An arm tube of a small robot has to be joined to the port of a joint housing, in line and at a set angle. This piece sits inside the joint. Heights are from the port's face.

- Port: Ø89.6 face with a recess of Ø82, 2 deep. In the recess floor are twelve M3 threads, 7 deep, on a 76 circle from 15°, and a 3 mm dowel at 90° on that circle, 3 proud.
- Tube: Ø90 outside, its end resting on the port's face. It is bored Ø83 for 23 mm and Ø82 beyond. At 0° a keyway 3.04 wide and 2 deep runs 6 mm in from its end.
- Nothing may show or stand out on the outside. The joint need not come apart again.
- Leads with 7 mm wide plugs pass through the middle.
- Bending at the joint peaks at 107 N·m.
- Yearly need: 3,000.

With no fastener allowed outside, the tube is bonded on, and the spigot is screwed to the port beforehand from its open end. It is a plain ring, turned from 6061-T6, drilled, and anodised for the bond.

A Ø81.96 pilot centres it in the port. The land above is Ø82.85, which leaves 0.15 mm on the diameter for epoxy. It ends at 22 mm. At 107 N·m the bond sees 107,000 / (π × 41.4² × 21) = 0.95 MPa, which is low for epoxy.

The bore is Ø64, so the ring is thick enough for twelve 3.4 mm holes along its whole length. M3 × 30 screws clamp it from the far end, where their heads still clear the tube's bore.

One blind hole underneath fits the port's dowel. A radial hole at height 3.5 takes a second 3 mm dowel, which stands 1 mm out into the tube's keyway and sets its angle while the glue cures.

The model, in OpenSCAD:

```openscad
/* Large tube spigot. Its z = 0 is the port's face, and +z points into the tube.
   Joint lists the sizes of the whole joint; this piece uses only r, opening, gear_r, bolts and bolt_r. */

$fn = 96;

LEAD_IN = 0.5;
PILOT_PLAY = 0.04;
BOND_GAP = 0.15;
SEAM = 0.5;                 // from the port's face up to the land
PILOT_DEPTH = 2;
DOWEL_D = 3;
DOWEL_LENGTH = 8;
DOWEL_SEAT = 4;
DOWEL_FIT = 0.03;
DOWEL_ANGLE = 90;
SPIGOT_LENGTH = 22;
KEY_Z = 3.5;
KEY_PROUD = 1;
CLEAR_3 = 3.4;              // clearance hole

r = 45;                     // housing
opening = 33;               // radius of the cable way in a bolting face
gear_r = 41;
bolts = 12;
bolt_r = 38;                // ring of screws on the output
land_r = r - 3.5;

eps = 0.01;

module spigot_profile() {
    pilot = gear_r - PILOT_PLAY / 2;
    land = land_r - BOND_GAP / 2;
    inner = opening - 1;
    polygon([
        [inner, -PILOT_DEPTH + LEAD_IN],
        [inner + LEAD_IN, -PILOT_DEPTH],
        [pilot - LEAD_IN, -PILOT_DEPTH],
        [pilot, -PILOT_DEPTH + LEAD_IN],
        [pilot, SEAM],
        [land, SEAM],
        [land, SPIGOT_LENGTH - LEAD_IN],
        [land - LEAD_IN, SPIGOT_LENGTH],
        [inner + LEAD_IN, SPIGOT_LENGTH],
        [inner, SPIGOT_LENGTH - LEAD_IN]
    ]);
}

module output_bolts() {
    for (k = [0 : bolts - 1])
        rotate([0, 0, (k + 0.5) * 360 / bolts])
            translate([bolt_r, 0, -PILOT_DEPTH - eps])
                cylinder(d = CLEAR_3, h = SPIGOT_LENGTH + PILOT_DEPTH + 2 * eps);
}

module dowel_hole() {
    rotate([0, 0, DOWEL_ANGLE])
        translate([bolt_r, 0, -PILOT_DEPTH - eps]) {
            cylinder(d = DOWEL_D + DOWEL_FIT, h = DOWEL_SEAT + eps);
            cylinder(d = DOWEL_D - 0.2, h = DOWEL_SEAT + 1 + eps);
        }
}

// From the tip of the dowel that stands out of a spigot's land and clocks the tube.
module key_hole() {
    translate([land_r + KEY_PROUD, 0, KEY_Z])
        rotate([0, -90, 0])
            cylinder(d = DOWEL_D - DOWEL_FIT, h = 2 * DOWEL_LENGTH);
}

difference() {
    rotate_extrude($fn = 360) spigot_profile();
    output_bolts();
    dowel_hole();
    key_hole();
}
```
